The dirt container of a robot vacuum cleaner, lifted out from above by hand and emptied.

y runs rearward from the robot's centre, z up from the floor.
- Bay: side walls at x ±90.5, front at y 7.4, stepping forward to y −11.1 between x ±41.6 over the duct, rear wall at y 76.8, supporting ribs at z 19.5. Screw bosses at x ±70, y 12 reach z 22.4.
- Air enters from a 68 × 24 mm duct mouth centred at y −3, z 50.8. Its face leans 30° from upright, top forward, with a 3 mm foam seal.
- A rubber flap, 74 × 28.5 × 0.5 mm, is glued by its top edge inside the nose, over the inlet. The air lifts it; it falls shut and keeps the dirt in.
- Air leaves through a 72 × 12 mm seal centred at z 53.5; its foam stands forward to y 74.8.
- A separate lid closes the top at z 72, with a 12 mm wide barb each side at y 38, hooking at z 55.8. The robot's own lid, when shut, keeps the bin down.
- Filters: mesh 174.6 × 47.3 × 1.2 mm, pleated 170 × 42 × 7 mm. A foam ring round the pleated one, 178 × 50 mm when free, seals it against the bin's walls, floor and lid.
- 0.4 L ahead of the filters; contents visible.
- Survives being dropped.
- 100,000 a year.

It must be seen through and will be dropped, so I mould it in clear polycarbonate with 2 mm walls. It fills the bay, 180 mm wide and 68 mm deep, and holds about 0.45 L ahead of the filters.

The duct's leaning face lets the bin seal by its own way in. A nose 82 mm wide slopes at the same 30° and settles onto the foam, squeezing it to 2.1 mm with less than 2 mm of sliding. At the rear the bin slides right past the foam, so its lower edge is bevelled by 1.25 mm, to y 74.2, to ride over it. The front foot is bevelled too, to clear the screw bosses.

Two pairs of ribs on the side walls leave a slot of 8.4 mm, which takes mesh and pleated filter together. A window in each side catches the lid's barbs. The walls taper toward the floor, which helps the bin into the bay and out of the mould; slides form the outlet and the two windows.

Polycarbonate cracks from a sharp notch when it is dropped, so the inside edges round the floor and down both sides of the nose's slope have a radius of 1.5 mm, like the upright corners. Beside the slope, that leaves the flap a flat seat 74.4 mm wide. In the filters' slot the radius is 0.5 mm: the mesh's square corners ride up on it by 0.1 mm, where 1.5 mm would lift them by 0.8 mm, against the lid.

The part in build123d (millimetres):

```python
"""Dust bin. 0.45 L ahead of its two filters; its rear edge is bevelled to pass the outlet's gasket"""

import math
from build123d import *

RIB = 2.0
DRAFT = 0.6
CORNER = 1.5  # radius of the inside edges; polycarbonate cracks from a sharp one
CHIMNEY_FOOT = (7, 33.5)
CHIMNEY_TOP = 68
CHIMNEY_LEAN = 30
INLET = (68, 24)
BIN_X, BIN_FRONT, BIN_REAR, BIN_Z, BIN_TOP, NOSE_X = 90, 8, 76, 19.5, 72, 41
FILTER_Y = 69.5
FILTER_T = 7
MESH_T = 1.2
GASKET_GAP = 2.1
BIN_MOUTH = (-5, 4.8)
BIN_CATCH = (38, 6, 48.5, 56)
DUCT_Z = 46.5
DUCT_TOP = 60.5
DUCT_X = 38


def outline(points, r=0):
    """A polygon with corners of radius r; a third number is that corner's own radius."""
    with BuildSketch() as sketch:
        Polygon(*(p[:2] for p in points), align=None)
        for p in points:
            if radius := p[2] if len(p) > 2 else r:
                fillet(sketch.vertices().sort_by_distance((p[0], p[1], 0))[0], radius)
    return sketch.face()


def rect(x0, x1, y0, y1, r=0):
    return outline([(x0, y0), (x1, y0), (x1, y1), (x0, y1)], r)


def prism(face, z0, z1, draft=DRAFT):
    """The face, laid at z0 and extruded to z1; it narrows on its way by the draft."""
    solid = Solid.extrude(Pos(0, 0, z0) * face.face(), (0, 0, z1 - z0))
    walls = [f for f in solid.faces() if abs(f.normal_at().Z) < 0.5]
    return solid.draft(walls, Plane((0, 0, z0), z_dir=(0, 0, z1 - z0)), draft) if draft else solid


def block(x0, x1, y0, y1, z0, z1, draft=0, r=0):
    return prism(rect(x0, x1, y0, y1, r), z0, z1, draft)


def along_x(face, x0, x1, draft=0):
    """A section drawn in y, z and extruded along x."""
    return Plane.YZ * prism(face, x0, x1, draft)


def along_y(face, y0, y1, draft=0):
    """A section drawn in x, z and extruded along y."""
    return Plane.XZ * prism(face, -y0, -y1, draft)


def both(*shapes):
    """The shapes and their mirror images on the other side of the robot."""
    return [*shapes, *(s.mirror(Plane.YZ) for s in shapes)]


def tan(degrees):
    return math.tan(math.radians(degrees))


NOSE_Y = CHIMNEY_FOOT[0] + GASKET_GAP / math.cos(math.radians(CHIMNEY_LEAN)) - (CHIMNEY_TOP - CHIMNEY_FOOT[1]) * tan(CHIMNEY_LEAN)


def bin_plan(more):
    x, front, rear, nose, tip = BIN_X + more, BIN_FRONT - more, BIN_REAR + more, NOSE_X + more, NOSE_Y - more
    return outline([(-x, rear), (-x, front), (-nose, front), (-nose, tip), (nose, tip), (nose, front), (x, front), (x, rear)], max(3.5 + more, 1))


def nose_cut(inset):
    """What lies under the bin's sloping nose and its bevelled foot."""
    lean, y = tan(CHIMNEY_LEAN), NOSE_Y + inset / math.cos(math.radians(CHIMNEY_LEAN))
    front = BIN_FRONT + inset
    knee = CHIMNEY_TOP - (front + 0.4 - y) / lean
    return along_x(outline([(y - 10 * lean, CHIMNEY_TOP + 10), (front + 0.4, knee), (front + 0.45, 32 + inset / 2), (front + 14, 17 + inset / 2), (front + 14, 10), (-40, 10), (-40, CHIMNEY_TOP + 10)]), -100, 100)


def inlet_cut(front, rear, draft=0):
    """The air's way from the chimney into the bin, as seen from above."""
    return block(-INLET[0] / 2, INLET[0] / 2, front, rear, 38, CHIMNEY_TOP + 0.5, draft, 2)


def catch_window(x0, x1):
    y, half, low, high = BIN_CATCH
    return along_x(rect(y - half - 0.3, y + half + 0.3, low, high, 0.3), x0, x1)


def hollow(x, front, rear, floor, high, low):
    """A room over a slope that falls from high to low, points in y, z; all its edges are rounded but those of the open top."""
    with BuildPart() as room:
        add(block(-x, x, front, rear, BIN_TOP, floor, DRAFT))
        add(along_x(outline([high, low, (high[0], low[1])]), -100, 100), mode=Mode.SUBTRACT)
        fillet(room.edges().filter_by_position(Axis.Z, 0, BIN_TOP - 1), CORNER)
    return room.part


slots = (FILTER_Y - FILTER_T - MESH_T - 1.6, FILTER_Y + 0.1)
front, floor, lean = BIN_FRONT + RIB, BIN_Z + RIB, tan(CHIMNEY_LEAN)
slope_y, floor_x = NOSE_Y + RIB / math.cos(math.radians(CHIMNEY_LEAN)), BIN_X - RIB - (BIN_TOP - floor) * tan(DRAFT)
# the main room over its bevelled foot, and the nose over its slope
hollows = [hollow(BIN_X - RIB, front, BIN_REAR - RIB, floor, (front - 13.1, 48), (front + 14, 18)),
           hollow(NOSE_X - RIB, NOSE_Y + RIB, 30, 31, (slope_y - 10 * lean, CHIMNEY_TOP + 10), (slope_y + 40 * lean, CHIMNEY_TOP - 40))]
# the filters' slot, with a smaller radius under the mesh's square corners; its ends lie within the ribs
hollows += [along_y(outline([(-floor_x, floor, 0.5), (floor_x, floor, 0.5), (BIN_X - RIB, BIN_TOP), (RIB - BIN_X, BIN_TOP)]), slots[0] + 0.75, slots[1] + 0.75)]
# the rounded corners where the nose opens into the main room, which the lid's rim follows
hollows += [(prism(bin_plan(-RIB), BIN_TOP, floor) & block(-60, 60, 0, 20, BIN_Z, BIN_TOP + 1)).solid() - nose_cut(2 * RIB)]
with BuildPart() as part:
    add(prism(bin_plan(0), BIN_TOP, BIN_Z))
    add(nose_cut(0), mode=Mode.SUBTRACT)
    add(hollows, mode=Mode.SUBTRACT)
    add(both(*(block(BIN_X - 8, BIN_X - 1, y, y + 1.5, BIN_Z + 1, BIN_TOP - 3.2, 0.5) for y in slots)))
    add([*both(catch_window(BIN_X - 3, BIN_X + 1)), along_x(outline([(BIN_REAR - 1.8, BIN_Z), (BIN_REAR, BIN_Z), (BIN_REAR, BIN_Z + 4.5)]), -BIN_X, BIN_X), inlet_cut(*BIN_MOUTH), along_y(rect(-DUCT_X + 3, DUCT_X - 3, DUCT_Z + RIB, DUCT_TOP - RIB, 2), BIN_REAR - 3, BIN_REAR + 1)], mode=Mode.SUBTRACT)

result = part.part
```
